- Hinge pin of a two-jaw clamp on a lathe tool post; turning it draws one jaw's eye across the other's. Heights are from the lathe's slide.
- Outer jaw: bores of 12 mm at heights 4 to 11.5 and 17 mm at 34 to 42.
- Inner jaw: one 14.5 mm bore, 11.65 to 33.85.
- At least 1.3 mm of draw in 115° of turn, with up to 10 kN between the jaws. It must stay put at a friction of 0.1 when the hand lets go.
- A lever with a twelve-point socket, 14.2 mm across flats and 17.5 mm high, brings 18 N m and lifts off.
- A sheet cover with an 18 mm hole, top at 45.8, must be kept from lifting.
- It is fitted from above, after jaws and cover, and must come out for service.
- All three bearings are greased from the top.
- 3,000 a year.

Staying locked sets the offset. Land and journals have a friction arm of 0.1 × (7.25 + 7.25) = 1.45 mm, so an offset of 1 mm cannot run back, and it still draws 1.42 mm over the last 115° before dead centre.

The shaft is turned in 16MnCr5, with the land turned off centre, then case hardened and ground 0.04 mm under its bores. Diameters of 17, 14.5 and 12 mm step down, so even the offset land passes the upper bore. The land's shoulder rests on the lower lug, and a clip groove below keeps the shaft in. Reliefs 1.1 mm wide let the grinding wheel run out.

At 10 kN the land bends with about 48 N m, or 170 N/mm² around its 5.8 mm grease drilling. A 2 mm cross hole feeds each bearing. The 19.5 mm collar holds the cover down and carries the lever, which turns a 14 mm hexagon.

CAD program (build123d, mm):

```python
"""Eccentric shaft."""

from build123d import *

GROOVE_Z = 22.5
EDGE = 0.5
JAW_Z0 = 4
THROW, LAND_ANGLE = 1, 25  # slack, ready for a holder, which it locks near -15; dead centre is at -90
SLOT_Z0, SLOT_Z1, LUG_PLAY = 11.5, 34, 0.15
UPPER_D, LAND_D, LOWER_D, PLAY = 17, 14.5, 12, 0.04  # the land's shoulder stands on the fork's lower lug
LEAD_IN = 0.4
SHAFT_TOP = 65
SHAFT_Z0 = 0.6
COLLAR_D, COLLAR_Z0, COLLAR_Z1 = 19.5, 46, 47.5
HEAD_D, HEX_AF, HEAD_CHAMFER = 16, 14, 1.1
CLIP_GROOVE_D = 9
CLIP_T = 1.1
CLIP_GROOVE_W = CLIP_T + 0.05
CLIP_Z = JAW_Z0 - LUG_PLAY - CLIP_GROOVE_W
NIPPLE_D = 6
NIPPLE_L = 6
GREASE_D, GREASE_Z, CROSS_D = 5.8, 9, 2
CROSS_ZS = (8.5, GROOVE_Z, 38)  # a grease hole to each journal and to the land
UNDERCUT_W, UNDERCUT_DEPTH = 1.1, 0.2  # run-outs for the grinding wheel
JOURNALS = [(LOWER_D - PLAY, SHAFT_Z0, SLOT_Z0, 0), (LAND_D - PLAY, SLOT_Z0, SLOT_Z1 + EDGE, THROW),
            (UPPER_D - PLAY, SLOT_Z1 + EDGE, COLLAR_Z0, 0)]  # diameter, from, to, offset
HUB_H = SHAFT_TOP - COLLAR_Z1
LEVER_ANGLE = 64.5
UP = (Align.CENTER, Align.CENTER, Align.MIN)


def post(d, z0, z1, x=0, y=0):
    """An upright cylinder from z0 to z1."""
    return Solid.make_cylinder(d / 2, z1 - z0, Plane((x, y, z0)))


def hexagon():
    with BuildSketch() as flats:
        RegularPolygon(HEX_AF / 2, 6, major_radius=False, rotation=LEVER_ANGLE - LAND_ANGLE)
    return flats.sketch


with BuildPart() as shaft:
    add(post(HEAD_D, COLLAR_Z1, SHAFT_TOP))
    chamfer(shaft.edges().sort_by(Axis.Z)[-1], HEAD_CHAMFER)
    with BuildSketch(Plane.XY.offset(COLLAR_Z1)):
        add(hexagon())
    extrude(amount=HUB_H, mode=Mode.INTERSECT)
    add(post(COLLAR_D, COLLAR_Z0, COLLAR_Z1))
    for d, z0, z1, x in reversed(JOURNALS):
        add(post(d - 2 * UNDERCUT_DEPTH, z0, z1, x))
        add(post(d, z0, z1 - UNDERCUT_W, x))
        chamfer(shaft.edges().sort_by(Axis.Z)[0], LEAD_IN)
    with BuildSketch(Plane.XY.offset(CLIP_Z)):
        Circle(LOWER_D)
        Circle(CLIP_GROOVE_D / 2, mode=Mode.SUBTRACT)
    extrude(amount=CLIP_GROOVE_W, mode=Mode.SUBTRACT)
    with Locations((0, 0, SHAFT_TOP)):
        Hole(GREASE_D / 2, SHAFT_TOP - GREASE_Z)
        CounterSinkHole(NIPPLE_D / 2, NIPPLE_D / 2 + LEAD_IN, NIPPLE_L, 90)
    with Locations(Plane.YX.offset(-GREASE_Z)):  # the drill's point
        Cone(GREASE_D / 2, 0, 0.3 * GREASE_D, align=UP, mode=Mode.SUBTRACT)
    with BuildSketch(*[Plane((0, 0, z), z_dir=(-1, 0, 0)) for z in CROSS_ZS]):
        Circle(CROSS_D / 2)
    extrude(amount=LAND_D, mode=Mode.SUBTRACT)

result = shaft.part
```
